Please design the wheel that turns a cleaning disc at 70 rpm from a motor at 5,600 rpm, so 80 to 1 in one mesh.

The steel worm is single-start and right-handed: pitch diameter 6.4 mm, outside 8 mm, root 4.4 mm, lead 2.533 mm, lead angle 7.2 degrees, flanks 20 degrees. Its groove is 1.63 mm wide at the pitch line. Its axis lies 35.45 mm from yours. Backlash should be 0.16 mm.

The wheel sits on a knurled shaft seat 8.5 mm across, against an 11 mm collar, with a 14 mm thrust washer on the other side; 8 mm lies between them. The case has an inner radius of 33.9 mm.

Output torque is 1.26 N m in steady wiping and 2 N m at the peak. There is grease, and about 65 °C. Two go in each robot: 100,000 a year.

One start and 80 to 1 mean 80 teeth, at a pitch radius of 32.25 mm. The peak load there is 2/0.03225 = 62 N. Acetal runs quietly on greased steel and can carry this, provided the teeth get the room: the worm's wide groove lets them be 1.47 mm thick at the pitch line, 0.2 mm more than half the pitch, with 0.16 mm of backlash left. The round worm meets these straight teeth only near their middle, so of the 7 mm face I count 5.3 mm, two thirds of the worm's outside diameter. With the peak at the tip of a single tooth, the 2.04 mm root then sees 6 × 62 × 1.8/(5.3 × 2.04²), about 30 MPa; acetal at 65 °C yields near 40 MPa.

I mould the blank and hob the teeth on its bore. That keeps them true to the shaft and cuts them at the worm's lead angle, which a straight mould pull could not release.

The hub is 14 mm across and 8 mm long, to match the washer. A 2.4 mm web in the middle joins it to the rim. The 8.42 mm bore presses onto the knurl with 0.08 mm interference.

The part in CadQuery (millimetres):

```python
"""Worm wheel. Involute teeth on the worm's lead angle; its origin is its middle, where a gap faces +x."""

import math
import cadquery as cq

MODULE, TEETH, WORM_PITCH_D, PRESSURE_ANGLE = 0.8, 80, 6.4, 20
TOOTH_GAIN = 0.2
LEAD_ANGLE = math.degrees(math.asin(MODULE / WORM_PITCH_D))  # 7 degrees: greased, it passes two thirds of the power
WORM_LEAD = math.pi * MODULE / math.cos(math.radians(LEAD_ANGLE))
WHEEL_PITCH_R = WORM_LEAD * TEETH / math.tau
WHEEL_W, WHEEL_FACE, WHEEL_WEB, WHEEL_RIM_R, WHEEL_HUB_D, WHEEL_BORE = 8, 7, 2.4, 29, 14, 8.42


def slope(degrees):
    return math.tan(math.radians(degrees))


def polar(radius, degrees):
    return radius * math.cos(math.radians(degrees)), radius * math.sin(math.radians(degrees))


def wheel_blank():
    bore, hub, rim, tip, web = WHEEL_BORE / 2, WHEEL_HUB_D / 2, WHEEL_RIM_R, WHEEL_PITCH_R + MODULE, WHEEL_WEB / 2
    lower = [(bore, -WHEEL_W / 2 + 0.4), (bore + 0.4, -WHEEL_W / 2), (hub - 0.1, -WHEEL_W / 2), (hub, -web), (rim, -web), (rim + 0.1, -WHEEL_FACE / 2), (tip - 0.05, -WHEEL_FACE / 2)]
    profile = [*lower, (tip, 0), *[(r, -z) for r, z in reversed(lower)]]
    return cq.Workplane("XZ").polyline(profile).close().revolve(360, (0, 0, 0), (0, 1, 0))


pressure = math.atan(slope(PRESSURE_ANGLE) / math.cos(math.radians(LEAD_ANGLE)))
involute = lambda angle: math.tan(angle) - angle
base, root, out = WHEEL_PITCH_R * math.cos(pressure), WHEEL_PITCH_R - 1.25 * MODULE, WHEEL_PITCH_R + 1.3 * MODULE
half_gap = lambda r: math.degrees(math.pi / 2 / TEETH - TOOTH_GAIN / 2 / WHEEL_PITCH_R - involute(pressure) + involute(math.acos(base / r)))
twist = math.degrees((WHEEL_W / 2 + 0.5) * slope(LEAD_ANGLE) / WHEEL_PITCH_R)
flanks = [[polar(r, side * half_gap(r)) for r in (root, WHEEL_PITCH_R, out)] for side in (-1, 1)]
gap = (
    cq.Workplane("XY")
    .moveTo(*flanks[0][0])
    .threePointArc(flanks[0][1], flanks[0][2])
    .lineTo(*flanks[1][2])
    .threePointArc(flanks[1][1], flanks[1][0])
    .close()
    .val()
)
cutter = cq.Solid.makeLoft([gap.moved(cq.Location((0, 0, side * (WHEEL_W / 2 + 0.5)), (0, 0, 1), side * twist)) for side in (-1, 1)], True)
gaps = cq.Workplane("XY").polarArray(0, 0, 360, TEETH).eachpoint(lambda loc: cutter.moved(loc))

result = wheel_blank().rotate((0, 0, 0), (0, 0, 1), 180 / TEETH).cut(gaps)
```
